To tighten a rubber track, this part pushes the front wheel forwards inside its beam. Measured from the wheel's axis, a thrust plate 97.6 x 50 x 12 mm presses from behind, with its front face 84 mm back; an M12 screw passes through its centre, and the screw's head lies ahead of it. The push must reach two fixed hubs, 28 mm in diameter, that stand 42 to 49 mm either side of the middle. Shield discs on them reach out to 44.4 mm. The wheel between is 136 mm in diameter and 84 mm wide. The beam's cheeks are 98 mm apart when tight. The load is 2.9 kN, in mud, with 50 mm of adjustment; 400 a year are needed.

The thrust starts on the centre line and must pass round a wheel, so the shape is a U. I cut it from 4 mm S235, fold it twice and zinc plate it. It is 97.6 mm wide outside, which leaves 0.2 mm a side between the cheeks. Inside, the legs clear the shield discs by 0.4 mm.

Open slots 28.4 mm high end in half-rounds that bear on the hubs. The legs reach 89 mm forwards, 5 mm past the axis, so they hold the hubs in height as well. Each hub presses with 1,450 / (28 x 4) = 13 MPa.

The back alone could not take the screw: 2,900 N across 89.6 mm would stress it to about 650 MPa. It relies on the thrust plate, which spans its full width and presses on it as far out as the bends, close to the legs. The 12.4 mm hole only locates the screw.

The model, in CadQuery:

```python
"""Tension fork. From the rear face of its back; the open slots push on the dirt shields' hubs."""

import cadquery as cq

HEAVY = 4
IDLER_Y = -385
WHEEL_W = 84
SHIELD_HUB_D = 28
SHIELD_LENGTH = 7
WHEEL_STACK = WHEEL_W + 2 * SHIELD_LENGTH  # the axle is shorter, so that its bolts clamp shields and inner rings
FORK_Y = -301
FORK_H = 50
FORK_REACH = 89
FORK_PLAY = 0.2

half = WHEEL_STACK / 2 - FORK_PLAY

inside = (
    cq.Workplane("XY", origin=(0, -FORK_REACH, 0))
    .box(2 * (half - HEAVY), FORK_REACH - HEAVY, FORK_H, centered=(True, False, True))
    .edges("|Z and >Y")
    .fillet(HEAVY)
)
mouth = (
    cq.Workplane("YZ")
    .center(IDLER_Y - FORK_Y - 20 - 0.2, 0)
    .slot2D(40 + SHIELD_HUB_D + 0.4, SHIELD_HUB_D + 0.4)
    .extrude(half, both=True)
)
fork = (
    cq.Workplane("XY", origin=(0, -FORK_REACH, 0))
    .box(2 * half, FORK_REACH, FORK_H, centered=(True, False, True))
    .edges("|Z and >Y")
    .fillet(2 * HEAVY)
    .cut(inside)
    .cut(mouth)
    .cut(cq.Workplane("XZ").circle(12.4 / 2).extrude(HEAVY))
)

result = fork
```
